This part turns on a robot's waist and carries its shoulder. Origin: waist axis, underside of the foot; x forward, z up.

- Waist reducer: body 200 mm, fourteen M10 on a 222 circle, face at z = 172. Its 196 mm gear reaches z = 216 and runs in grease. An 80 x 8 mm seal sits above, with cables through the middle.
- Waist motor: on top at z = 255, 126 mm from the axis at 120° from x; pilot 110, four M8 on 145. Its 64 mm pinion meets the gear.
- Shoulder axis: along y, at x = 70, z = 385. Reducer on the face y = -95: body 182, 30 deep, twelve M10 on 202. Motor opposite, on y = -40, same pattern as the first.
- Clocking: a 6 mm dowel stands 8 mm out of each reducer's face, on its bolt circle, at 90° from x for the waist and 15° for the shoulder.
- Cover over the motors: on y = -40, three M4 at 120 mm from the shoulder axis, at 50°, 115° and -35° from x.
- Cable clamps: one M5 each, on y = -40 at x = -32, z = 290, and on a flat at y = -126 at x = 4, z = 186.

Peak torques: 2,000 N·m at the waist, 2,800 at the shoulder. A cabinet leaves a turning radius of 195 mm at z = 170, widening evenly to 280 at z = 295. 80 a year.

Two drives at right angles and a grease room call for one body, so it is cast in sand and milled. Ductile iron suits it: the mass lies near the waist axis, and M10 threads hold in it without inserts.

A low drum closes over the gear. Its 200 mm bore locates the reducer and leaves 2 mm round the gear's teeth; a 72 mm well takes the pinion. The roof above the gear, 30 mm thick under the motor and 33 mm elsewhere, carries seal and motor.

From the deck rises a single upright cheek, 55 mm thick after milling, with the reducer on one face and its motor on the other. Where it meets the deck it is about 277 mm wide. The waist's peak torque twists it there with 2,000,000 / (0.291 × 277 × 55²) = 8 MPa, where 0.291 is for a section five times as wide as thick, so it is sized by its drives and stiffness.

With draft and stock the raw cheek grows from 59 mm at the top to about 70 at its root. The foundry has to chill that root. Plugged grease ports serve both gear rooms.

The model, in CadQuery:

```python
"""Turret."""

import math
import cadquery as cq


def ring(circle, count, first=0, about=(0, 0)):
    """Places on a bolt circle."""
    turns = [math.radians(first + 360 * k / count) for k in range(count)]
    return [(about[0] + circle / 2 * math.cos(t), about[1] + circle / 2 * math.sin(t)) for t in turns]


PITCH = {3: 0.5, 4: 0.7, 5: 0.8, 6: 1, 8: 1.25, 10: 1.5, 12: 1.75, 16: 2}
LEAD_IN, STOCK, DRAFT = 0.4, 3, 1.5
PIN_HOLE = 6.1
PIN_DEPTH = 9
GREASE_PLUG, GREASE_THREAD, GREASE_WAY = 8, 11, 6.8  # each gear room has an inlet and an outlet
SHOULDER = (70, 385)
LARGE_PILOT, LARGE_CIRCLE = 110, 145
J2_BODY, J2_SUNK, J2_CIRCLE, J2_SCREW, J2_COUNT = 182, 30, 202, 10, 12
FOOT = 310
J1_BODY = 200
J1_CARRIER = 176
J1_BORE = 66
J1_CASE_BOLTS = ring(222, 14)
J1_CASE_PIN = ring(222, 1, 90)
J1_INLET, J1_OUTLET, J2_PORTS = (-80, 0), (22, 206), ring(166, 2, 62, SHOULDER)
MODULE = 2
GEAR_TEETH = 96
PINION_TEETH = 30
PINION_Z = 200
J1_MOTOR_ANGLE = 120
J1_MOTOR = ring(MODULE * (GEAR_TEETH + PINION_TEETH), 1, J1_MOTOR_ANGLE)[0]
TURRET_R, TURRET_Z, GEAR_ROOF, TURRET_PARTING, TURRET_DECK = 126, 172, 225, 245, 255
CHEEK_R, CHEEK_OUT, CHEEK_IN = 135, -95, -40
PINION_ROOM, TUBE_SEAL = 72, (80, 8)
TURRET_CLAMP = (-16, 200)
CLAMP_TURN = -35
TURRET_CLIP = (-8, 290)
DOME_BOLTS = ring(240, 1, 50, SHOULDER) + ring(240, 1, 115, SHOULDER) + ring(240, 1, -35, SHOULDER)


def pad(width, height, radius, at):
    return cq.Sketch().rect(width, height).vertices().fillet(radius).moved(cq.Location(at))


def belt(circles):
    """The outline that a belt takes anticlockwise round circles (u, v, r); it leaves those with a negative r outside."""
    spans = []
    for (ua, va, ra), (ub, vb, rb) in zip(circles, circles[1:] + circles[:1]):
        turn = math.atan2(vb - va, ub - ua) - math.acos((ra - rb) / math.hypot(ub - ua, vb - va))
        c, s = math.cos(turn), math.sin(turn)
        spans.append(((ua + ra * c, va + ra * s), (ub + rb * c, vb + rb * s)))
    outline = cq.Workplane("XY").moveTo(*spans[0][0])
    for (_, end), (following, _) in zip(spans, spans[1:] + spans[:1]):
        outline = outline.lineTo(*end).tangentArcPoint(following, relative=False)
    return outline.close()


def drafted(profile, w0, w1, edge=0):
    """A solid that narrows from w0 to w1, with its far edge rounded."""
    solid = profile.extrude(abs(w1 - w0), taper=DRAFT)
    if edge:
        solid = solid.faces(">Z").edges().fillet(edge)
    if w1 < w0:
        solid = solid.mirror("XY")
    return solid.translate((0, 0, w0))


def bore(axis, d, w0, w1, at=((0, 0),)):
    if axis == "z":
        return cq.Workplane("XY", origin=(0, 0, w0)).pushPoints(at).circle(d / 2).extrude(w1 - w0)
    return cq.Workplane("XZ", origin=(0, w0, 0)).pushPoints(at).circle(d / 2).extrude(w0 - w1)


def seat(axis, d, mouth, floor, at=(0, 0)):
    """A bore with a lead-in."""
    step = math.copysign(LEAD_IN, floor - mouth)
    if axis == "z":
        plane = cq.Workplane("XZ", origin=(at[0], at[1], 0))
    else:
        plane = cq.Workplane("XY", origin=(at[0], 0, at[1]))
    return (
        plane.polyline([(0, mouth), (d / 2 + LEAD_IN, mouth), (d / 2, mouth + step), (d / 2, floor), (0, floor)])
        .close()
        .revolve(360, (0, 0), (0, 1))
    )


def tapped(axis, m, mouth, end, at=((0, 0),)):
    """Blind threads, drilled three pitches deeper."""
    drilled = end + math.copysign(3 * PITCH[m], end - mouth)
    return bore(axis, m, mouth, end, at).union(bore(axis, round(m - PITCH[m] + 0.01, 1), mouth, drilled, at))


def grease_port(axis, mouth, end, at):
    """A plug's thread, and the drilling from it to the gear room; the casting's skin may stand 1 over mouth."""
    way = math.copysign(1, end - mouth)
    thread = tapped(axis, GREASE_PLUG, mouth - way, mouth + way * GREASE_THREAD, at)
    return thread.union(bore(axis, GREASE_WAY, mouth, end, at))


def turret_casting():
    x, z = SHOULDER
    deck = [(0, 0, TURRET_R), (x + CHEEK_R - 26, -68, 30), (20, 10, 116), (*J1_MOTOR, 92)]
    top = z + CHEEK_R
    lean = (top - TURRET_PARTING) * math.tan(math.radians(1.1))
    front = (
        cq.Sketch()
        .polygon([
            (x - CHEEK_R - 4, TURRET_PARTING),
            (x + CHEEK_R + 3, TURRET_PARTING),
            (x + CHEEK_R - 3, top),
            (x - CHEEK_R + 3, top),
            (x - CHEEK_R - 4, TURRET_PARTING),
        ])
        .vertices(">Y")
        .fillet(CHEEK_R - 2)
    )
    side = (
        cq.Workplane("YZ")
        .polyline([
            (CHEEK_OUT - 2 - lean, TURRET_PARTING),
            (CHEEK_IN + 2 + lean, TURRET_PARTING),
            (CHEEK_IN + 2, top + 1),
            (CHEEK_OUT - 2, top + 1),
        ])
        .close()
        .extrude(FOOT, both=True)
    )
    cheek = (
        cq.Workplane("XZ", origin=(0, CHEEK_IN + 10, 0))
        .placeSketch(front)
        .extrude(CHEEK_IN - CHEEK_OUT + 20)
        .intersect(side)
    )
    # chin under the shoulder
    chin = (
        cq.Workplane("XY")
        .placeSketch(pad(140, 62, 24, (130, -62, GEAR_ROOF + 6)), pad(60, 40, 16, (95, -52, TURRET_Z + 4)))
        .loft()
    )
    rib = cq.Workplane("XY").placeSketch(pad(70, 30, 6, (0, 11 - TURRET_R, 0)))
    pinion_room = cq.Workplane("XY").pushPoints([J1_MOTOR]).circle((PINION_ROOM + 28) / 2)
    return (
        drafted(belt(deck), TURRET_PARTING, TURRET_DECK + STOCK, 2)
        .union(drafted(belt(deck), TURRET_PARTING, GEAR_ROOF + 3, 6))
        .union(drafted(cq.Workplane("XY").circle(TURRET_R - 0.5), TURRET_PARTING, TURRET_Z - STOCK))
        .union(drafted(pinion_room, TURRET_PARTING, PINION_Z - 16, 12))
        .union(chin)
        .union(drafted(rib, TURRET_PARTING, TURRET_Z + 2))
        .union(cheek)
    )


beside_cheek = (
    cq.Workplane("XY", origin=(0, 0, TURRET_DECK + STOCK))
    .pushPoints([(0, CHEEK_IN + FOOT / 2), (0, CHEEK_OUT - FOOT / 2)])
    .rect(2 * FOOT, FOOT)
    .extrude(2 * FOOT - TURRET_DECK - STOCK)
)
before_rib = cq.Workplane("XY").center(0, -TURRET_R - 10).rect(2 * FOOT, 20).extrude(FOOT)

result = (
    turret_casting()
    .cut(bore("z", 2 * FOOT, TURRET_Z, TURRET_Z - STOCK))
    .cut(beside_cheek)
    .cut(before_rib)
    .cut(bore("z", 176, TURRET_DECK, TURRET_DECK + STOCK, [J1_MOTOR]))
    .cut(seat("z", J1_BODY, TURRET_Z, GEAR_ROOF))
    .cut(tapped("z", 10, TURRET_Z, TURRET_Z + 16, J1_CASE_BOLTS))
    .cut(bore("z", PIN_HOLE, TURRET_Z, TURRET_Z + PIN_DEPTH, J1_CASE_PIN))
    .cut(seat("z", TUBE_SEAL[0], GEAR_ROOF, GEAR_ROOF + TUBE_SEAL[1]))
    .cut(bore("z", J1_BORE + 4, GEAR_ROOF, TURRET_DECK + STOCK))
    .cut(seat("z", LARGE_PILOT, TURRET_DECK, TURRET_DECK - 5, J1_MOTOR))
    .cut(bore("z", PINION_ROOM, TURRET_DECK, PINION_Z - 4, [J1_MOTOR]))
    .cut(tapped("z", 8, TURRET_DECK, TURRET_DECK - 15, ring(LARGE_CIRCLE, 4, 45, J1_MOTOR)))
    .cut(seat("y", J2_BODY, CHEEK_OUT, CHEEK_OUT + J2_SUNK + 2, SHOULDER))
    .cut(bore("y", J2_SCREW, CHEEK_OUT, CHEEK_IN, ring(J2_CIRCLE, J2_COUNT, 0, SHOULDER)))
    .cut(seat("y", LARGE_PILOT, CHEEK_IN, CHEEK_OUT, SHOULDER))
    .cut(tapped("y", 8, CHEEK_IN, CHEEK_IN - 15, ring(LARGE_CIRCLE, 4, 45, SHOULDER)))
    .cut(tapped("y", 4, CHEEK_IN, CHEEK_IN - 9, DOME_BOLTS))
    .cut(tapped("y", 5, CHEEK_IN, CHEEK_IN - 10, [(TURRET_CLIP[0] - 24, TURRET_CLIP[1])]))
    .cut(tapped("y", 5, -TURRET_R, 10 - TURRET_R, ring(48, 1, CLAMP_TURN, TURRET_CLAMP)))
    .cut(bore("y", PIN_HOLE, CHEEK_OUT, CHEEK_OUT + PIN_DEPTH, ring(J2_CIRCLE, 1, 180 / J2_COUNT, SHOULDER)))
    .cut(grease_port("z", TURRET_DECK + STOCK, GEAR_ROOF, [J1_INLET]))
    .cut(grease_port("y", -TURRET_R, -J1_CARRIER / 2, [J1_OUTLET]))
    .cut(grease_port("y", CHEEK_IN, CHEEK_OUT, J2_PORTS))
)
```
